Job: the inner half of a toy robot's right shin joins a rigid thigh to a foot that tilts. Datum: the leg's seam; u back, v up from the floor, h toward the other leg; mm.

- Thigh end: a tongue with corners (-5.5, 116), (-5.5, 91), (-2.5, 88), (29.5, 88), (31, 116), 12.5 high, and a barrel 17 across at (27, 105), 12 high. The tongue has 3.15 holes at (0, 92.5) and (19, 94), at least 3.6 deep.
- A knee cap, 24.8 across, stands on the thigh at (4.5, 110) and must show.
- Foot: its neck, 12 high, enters from below and tilts 8 degrees each way on a 3 x 35 pin at (6, 42), centred on the seam.
- A link and two leads run inside, from thigh to foot.
- Outer half: meets this one at the seam. Its three 5.2 mm bosses, at (-12, 95), (-6, 56.5) and (35.5, 74.5), reach 1 mm past the seam and take 2.6 x 8 screws.
- The other leg's seam is 69 away, and its shin is as thick.
- 50 N down the leg.
- Screw heads must be on this side, out of sight.
- 60,000 a year.

Knee and shin never move against each other, so the shin is a sleeve round the thigh's tongue. Its pocket has 0.15 mm of play, and two posts with 3 mm pegs, 3.6 mm long, are glued into the tongue's holes and fix the joint. A round bite out of the shin's upper edge, 25.2 mm across, clears the knee cap.

At the ankle a 6 mm boss ends 0.3 mm from the foot's neck. Its 3.15 mm bore is 5.5 mm deep and closed at the end, so it also keeps the pin in. Each shin half carries 25 N on roughly 3 x 5 mm, under 2 MPa. The lower rim is cut away round the neck so that the foot can tilt.

ABS with 1.6 mm walls is stiff enough and takes the surface relief from the mould. The calf's dome reaches 23.3 mm from the seam, which leaves over 20 mm between the legs.

Three sunk 5.3 mm screw holes open toward the other leg. Their inner ends are sockets that centre this half on the outer one's bosses.

CAD program (CadQuery, mm):

```python
"""Right inner shin."""

import math
import cadquery as cq

WALL = 1.6
DRAFT = 1.5
RIB_DRAFT = 0.6
PLAY = 0.15  # between mouldings that lie against each other
RELIEF = 0.5  # height of raised and sunk panels
LINE_WIDTH, LINE_DEPTH = 0.7, 0.35  # engraved panel lines
BELOW, ABOVE = -2, 75  # where forms and cutters begin and end along the pull
BOSS_D = 5.2
CLEAR_D = 2.9
BORE_D, TUBE_D = 5.3, 7.7  # the sunk screw holes
TUBE_FLOOR, SPIGOT = 1.6, 1.0
POST_D, PEG_D, PEG_L = 4.4, 3, 3.6


def polar(radius, angle, centre=(0, 0)):
    return centre[0] + radius * math.cos(math.radians(angle)), centre[1] + radius * math.sin(math.radians(angle))


def rect(u0, v0, u1, v1):
    return [(u0, v0), (u1, v0), (u1, v1), (u0, v1)]


def pairwise(items):
    return list(zip(items, items[1:]))


def sides(outline):
    """Each side's first corner and outward normal."""
    ends = pairwise([*outline, outline[0]])
    turn = math.copysign(1, sum(a[0] * b[1] - a[1] * b[0] for a, b in ends))
    return [(a, (turn * (b[1] - a[1]) / math.dist(a, b), turn * (a[0] - b[0]) / math.dist(a, b))) for a, b in ends]


def shrunk(outline, by):
    edges = sides(outline)
    return [tuple(p[k] - by * (m[k] + n[k]) / (1 + dot(m, n)) for k in (0, 1))
            for (_, m), (p, n) in pairwise([edges[-1], *edges])]


def strip(path, width=LINE_WIDTH):
    """The outline of a line of that width along an open path."""
    normals = [((b[1] - a[1]) / math.dist(a, b), (a[0] - b[0]) / math.dist(a, b)) for a, b in pairwise(path)]
    mitres = [[(m[k] + n[k]) / (1 + dot(m, n)) * width / 2 for k in (0, 1)]
              for m, n in pairwise([normals[0], *normals, normals[-1]])]
    left = [(p[0] + m[0], p[1] + m[1]) for p, m in zip(path, mitres)]
    right = [(p[0] - m[0], p[1] - m[1]) for p, m in zip(path, mitres)]
    return left + right[::-1]


def dot(a, b):
    return sum(p * q for p, q in zip(a, b))


def lean(angle):
    return math.tan(math.radians(angle))


def sewn(polygons):
    faces = [cq.Face.makeFromWires(cq.Wire.makePolygon(corners, close=True)) for corners in polygons]
    return cq.Solid.makeSolid(cq.Shell.makeShell(faces))


def prism(outline, h0=BELOW, h1=ABOVE, draft=0.0):
    """An extrusion from h0, where the outline holds, to h1; with draft it narrows on its way."""
    first = [(*p, h0) for p in outline]
    last = [(*p, h1) for p in shrunk(outline, abs(h1 - h0) * lean(draft))]
    return sewn([first, last, *([first[k - 1], first[k], last[k], last[k - 1]] for k in range(len(first)))])


def slab(h0, h1):
    return prism(rect(-400, -400, 400, 400), h0, h1)


def turned(profile, at, x_dir=(0.6, 0.8)):
    """A profile of (radius, height) revolved about the pull direction."""
    x, y = x_dir
    plane = cq.Plane(origin=(*at, 0), xDir=(x, y, 0), normal=(y, -x, 0))
    return cq.Workplane(plane).polyline(profile).close().revolve(360, (0, 0, 0), (0, 1, 0)).val()


def rod(at, d, h0=BELOW, h1=ABOVE, draft=0.0):
    """A round pin from h0, where it is d across, to h1; with draft it narrows on its way."""
    return turned([(0, h0), (d / 2, h0), (d / 2 - (h1 - h0) * lean(draft), h1), (0, h1)], at)


def hoop(at, d, width=LINE_WIDTH, h0=-1, h1=ABOVE):
    return rod(at, d + width, h0, h1).cut(rod(at, d - width, h0 - 1, h1 + 1))


def line(path):
    return prism(strip(path), -1)


def fused(first, *others):
    return first.fuse(*others).clean() if others else first


def facet(a, b, c):
    """The upward face through three points (u, v, h), as normal and distance."""
    normal = (cq.Vector(b) - cq.Vector(a)).cross(cq.Vector(c) - cq.Vector(a)).normalized()
    normal = (normal * math.copysign(1, normal.z)).toTuple()
    return [(normal, dot(normal, a))]


def level(h):
    return [((0, 0, 1), h)]


def along_u(*profile):
    return [f for (u0, h0), (u1, h1) in pairwise(profile) for f in facet((u0, 0, h0), (u1, 0, h1), (u1, 1, h1))]


def along_v(*profile):
    return [f for (v0, h0), (v1, h1) in pairwise(profile) for f in facet((0, v0, h0), (0, v1, h1), (1, v1, h1))]


def trimmed(planes):
    """The corners of each plane's face on the convex body that all the planes bound."""
    faces = []
    for normal, distance in planes:
        frame = cq.Plane(origin=tuple(n * distance for n in normal), normal=normal)
        corners = [frame.toWorldCoords(p).toTuple() for p in rect(-900, -900, 900, 900)]
        for other, limit in planes:
            over = [dot(other, p) - limit for p in corners]
            if max(over, default=0) > 1e-7:
                kept = []
                for (a, s), (b, t) in pairwise([*zip(corners, over), (corners[0], over[0])]):
                    if s <= 0:
                        kept.append(a)
                    if s * t < 0:
                        kept.append(tuple(p + (q - p) * s / (s - t) for p, q in zip(a, b)))
                corners = kept
        corners = [p for k, p in enumerate(corners) if math.dist(p, corners[k - 1]) > 1e-6]
        faces.append(corners if len(corners) > 2 else [])
    return faces


class Form:
    """solid(inset) is the body with all its faces moved inward by inset; skin() is the body with its surface details."""

    raised = sunk = lines = ()

    def dress(self, raised=(), sunk=(), lines=()):
        self.raised, self.sunk, self.lines = raised, sunk, lines
        return self

    def skin(self):
        body = self.solid(0)
        for cutters, depth in ((self.sunk, RELIEF), (self.lines, LINE_DEPTH)):
            if cutters:
                body = body.cut(fused(*cutters).cut(self.solid(depth))).clean()
        return fused(body, *(panel.intersect(self.solid(-RELIEF)) for panel in self.raised))


class Block(Form):
    """A convex outline, extruded with draft up to its roof faces. bevel chamfers the roof's rim, edge rounds all edges."""

    def __init__(self, outline, *roofs, bevel=0, edge=0, draft=DRAFT):
        cos, sin = math.cos(math.radians(draft)), math.sin(math.radians(draft))
        walls = [((n[0] * cos, n[1] * cos, sin), dot(n, p) * cos) for p, n in sides(outline)]
        roofs = [f for roof in roofs for f in (roof if isinstance(roof, list) else level(roof))]
        self.planes, self.edge = walls + roofs, edge
        if bevel:
            faces = trimmed([*self.planes, ((0, 0, -1), -BELOW)])
            for (wall, _), corners in zip(walls, faces):
                for roof, distance in roofs:
                    rim = [p for p in corners if abs(dot(roof, p) - distance) < 1e-6]
                    if len(rim) == 2 and math.dist(*rim) > 1.5 * bevel and dot(wall, roof) < 0.8:
                        normal = (cq.Vector(wall) + cq.Vector(roof)).normalized().toTuple()
                        self.planes.append((normal, dot(normal, rim[0]) - bevel * math.sqrt((1 - dot(wall, roof)) / 2)))

    def solid(self, inset=0.0):
        radius = self.edge - inset if self.edge and self.edge - inset > 0.25 else 0
        planes = [(n, d - inset - radius) for n, d in self.planes]
        body = sewn([corners for corners in trimmed([*planes, ((0, 0, -1), -BELOW)]) if corners])
        if not radius:
            return body
        hollow = body.shell([], radius, kind="arc")
        return cq.Solid.makeSolid(max(hollow.Shells(), key=lambda s: s.Area()))


class Post(Form):
    """A round boss along the pull: flat on top with a chamfer, or domed up to crown."""

    def __init__(self, at, d, h, bevel=0, crown=0, draft=DRAFT):
        self.at, self.r, self.h, self.bevel, self.crown, self.draft = at, d / 2, h, bevel, crown, draft

    def solid(self, inset=0.0):
        r, slope = self.r - inset, lean(self.draft)
        top = self.crown - inset + 1 if self.crown else self.h - inset
        bevel = max(self.bevel - 0.6 * inset, 0) if self.bevel else 0
        rim = [(r - (top - bevel - self.h) * slope, top - bevel)] if bevel else []
        body = turned([(0, BELOW), (r + (self.h - BELOW) * slope, BELOW), *rim,
                       (r - (top - self.h) * slope - bevel, top), (0, top)], self.at, (0.6, -0.8))
        if not self.crown:
            return body
        ball = (self.r**2 + (self.crown - self.h) ** 2) / (2 * (self.crown - self.h))
        centre = cq.Plane(origin=(*self.at, self.crown - ball), xDir=(0, 0, -1), normal=(1, 0, 0))
        dome = cq.Workplane(centre).sphere(ball - inset).val()
        return body.intersect(fused(dome, rod(self.at, 2 * (ball - inset) - 0.2, BELOW - 60, self.crown - ball)))


def rib(outline, h):
    """A rib whose tip has this outline at height h."""
    return prism(outline, h, ABOVE, -RIB_DRAFT)


def screw_hole(at, meet=SPIGOT):
    """A sunk screw hole, with a socket that takes the other half's boss at height meet."""
    low = -max(meet, SPIGOT) - 0.3
    hole = [(0, low), (BOSS_D / 2 + 0.12 - low * lean(1), low), (BOSS_D / 2 + 0.08, 0), (CLEAR_D / 2, 0),
            (CLEAR_D / 2, TUBE_FLOOR), (BORE_D / 2, TUBE_FLOOR),
            (BORE_D / 2 + 90 * lean(RIB_DRAFT), 90 + TUBE_FLOOR), (0, 90 + TUBE_FLOOR)]
    return turned([(r, h + meet) for r, h in hole], at, (0.8, 0.6))


def pilot(at, mouth, end, d):
    """A cored hole from height mouth to end that narrows to d within 3 mm."""
    return rod(at, d + 7 * lean(RIB_DRAFT), mouth - 0.5, end, RIB_DRAFT)


def post(at, tip, length=WALL, d=PEG_D):
    """A post that bears at height tip, with a peg for a hole in the piece that it holds."""
    return fused(rod(at, POST_D, tip, ABOVE, -RIB_DRAFT), peg(at, d, tip + 1, tip - length))


def peg(at, d, root, tip):
    """A peg from height root down to its chamfered tip."""
    return turned([(0, tip), (d / 2 - 0.3, tip), (d / 2, tip + 0.3), (d / 2, root), (0, root)], at)


ANKLE = (6, 42)
PIN_D = 3
PIN_PLAY = 0.15
ANKLE_PIN_L = 35
KNEE, KNEE_CAP_D, KNEE_SEAT = (4.5, 110), 24.8, 12.5
TONGUE = [(-5.5, 116), (-5.5, 91), (-2.5, 88), (29.5, 88), (31, 116)]  # the thigh's end inside the shin
TONGUE_PEGS = [(0, 92.5), (19, 94)]
KNEE_BARREL = (27, 105)
SHIN_SCREWS = [(-12, 95), (-6, 56.5), (35.5, 74.5)]
CALF, ANKLE_BOSS = (8, 85), (-1, 47)
FOOT_NECK_H = 12

upper = Block([(-5, 62), (-15, 75), (-21.5, 87.5), (-21.5, 93.5), (-8, 111.5), (6, 108.5), (24, 103), (32, 97), (35, 87),
               (35, 62)], 17.5,
              facet((-21.5, 87.5, 10), (-15, 75, 12.5), (-5, 80, 17.5)),
              facet((-21.5, 93.5, 10), (-8, 111.5, 11.5), (-3, 97, 17.5)),
              along_v((60, 14.5), (76, 17.5)), along_u((26, 17.5), (35, 14)), edge=1.2)
upper.dress(raised=[prism([(-12.3, 103.3), (-10.6, 102.2), (-16.2, 94.6), (-17.9, 95.8)], -1)],
            lines=[line([(-6.5, 91), (-14.5, 80.5)]), line([(20, 101), (27, 93), (29, 87)])])
lower = Block(rect(-4.5, 38, 36.5, 70), 15, edge=1)
calf = Block([(20, 58), (36, 63), (41.5, 68), (41.5, 81), (37, 85), (20, 85)], along_u((20, 18.3), (41.5, 16.8)), edge=0.8)
dome = Post(CALF, 29, 17, crown=23.3)
dome.dress(lines=[hoop(CALF, 19),
                  *(line([polar(9.4, a, CALF), polar(13.8, a, CALF)]) for a in range(0, 360, 45) if a != 90)])
instep = Block([(-10.2, 36.5), (-13.6, 45), (-14, 51), (-12.6, 56.5), (-9.8, 61), (-6, 63.5), (2, 63.5), (2, 36.5)], 8.8,
               edge=1)
plan = [(-12.5, 14), (-7, 19.5), (5, 22), (22, 22.5), (35, 21), (43.5, 18.3)]
band = Block([(-12.5, 35), (43.5, 34.5), (43, 41), (-12, 41)], along_u(*plan), edge=0.8)
cuff = Block([(-11.2, 35.3), (42.2, 34.9), (41, 52), (-5.6, 53)], along_u(*((u, h - 1.3) for u, h in plan)), edge=0.6)
cuff.dress(lines=[line([(u, 41.5), (u + 7, 53)]) for u in (21, 26, 30)])
trim = [band, Post(ANKLE_BOSS, 9.5, 23.3, bevel=0.8).dress(sunk=[rod(ANKLE_BOSS, 5, -1)]),
        Block([(-3, 52), (1.5, 52), (-3, 75), (-7, 76)], along_v((52, 16.6), (76, 19.2)), bevel=0.7),
        Block([(18, 52), (22, 52), (15, 73), (11, 73)], along_v((52, 16.6), (73, 19)), bevel=0.7),
        *(Block([(u, 51), (u + 2, 51), (u + 2, 56), (u, 56)], 19.5, along_v((52, 19.5), (57, 14.5))) for u in (6, 11)),
        *(Block(rect(39, v, 42.3, v + 2.6), 16.4, draft=RIB_DRAFT) for v in (68.5, 73.2, 77.9)),  # ribs across the calf
        Block([(-8.9, 111.1), (-18.9, 97.9), (-17, 96.5), (-7, 109.6)], along_v((97, 4.5), (111, 8.5))),  # shield on the knee
        Block([(-6.6, 63), (-15.8, 74.8), (-21.6, 86), (-19.8, 86), (-4, 64.5)], along_v((63, 4), (86, 6.5))),  # strip down the shin
        Block([(-16.6, 76.3), (-21.3, 86), (-19.8, 86), (-15, 76.6)], along_v((76, 9), (86, 8.8))),  # panel beside that strip
        Block([(-12.9, 57.4), (-10.3, 61.6), (-7, 63.8), (-8, 60), (-11, 57.4)], along_v((57.4, 6.5), (63.8, 4.8))),  # instep
        Block([(-14.1, 45), (-14.5, 51), (-13.1, 56.5), (-12, 56.5), (-12.5, 45)], along_v((45, 4.5), (56.5, 6.5)))]

# the forms hollowed to an even wall, open at the parting plane; trim is solid detail that stands on them
forms = [upper, lower, calf, dome, instep, cuff]
half = fused(*(form.skin() for form in forms + trim))
half = half.cut(slab(-60, 0), *(form.solid(WALL) for form in forms)).clean()

# ribs and bosses are each ended in the wall
outside = slab(-0.5, ABOVE + 5).cut(*(form.solid(WALL / 2) for form in forms))

half = half.cut(*(rod(polar(6.3, a, CALF), 3, 10).cut(dome.solid(0.6)) for a in (45, 135, 225, 315))).clean()

# room for the thigh's tongue and the foot's neck, with their pegs and the ankle pin's boss
thigh_root = [Block(TONGUE, KNEE_SEAT, draft=RIB_DRAFT), Post(KNEE_BARREL, 17, 12, bevel=3.5)]
half = half.cut(*(form.solid(-PLAY) for form in thigh_root),
                rod(KNEE, KNEE_CAP_D + 0.4, BELOW, ABOVE, -RIB_DRAFT)).clean()
half = half.cut(Block(rect(-6, 32, 40.4, 39.5), FOOT_NECK_H + 0.6, draft=RIB_DRAFT).solid()).clean()
half = fused(half, *(post(at, KNEE_SEAT + 0.05, PEG_L).cut(outside) for at in TONGUE_PEGS))
tip = FOOT_NECK_H + 0.3
half = fused(half, rod(ANKLE, 6, tip, ABOVE, -RIB_DRAFT).cut(outside))
half = half.cut(pilot(ANKLE, tip, tip + ANKLE_PIN_L / 2 - FOOT_NECK_H, PIN_D + PIN_PLAY)).clean()

# a web joins one screw tube to the wall beside it
half = fused(half, rib(strip([SHIN_SCREWS[1], polar(6, 135, SHIN_SCREWS[1])], 5), 0).cut(outside))
half = fused(half, *(rod(at, TUBE_D, 0, ABOVE, -RIB_DRAFT).cut(outside) for at in SHIN_SCREWS))
half = half.cut(*(screw_hole(at) for at in SHIN_SCREWS)).clean()

result = cq.Workplane(obj=half)
```
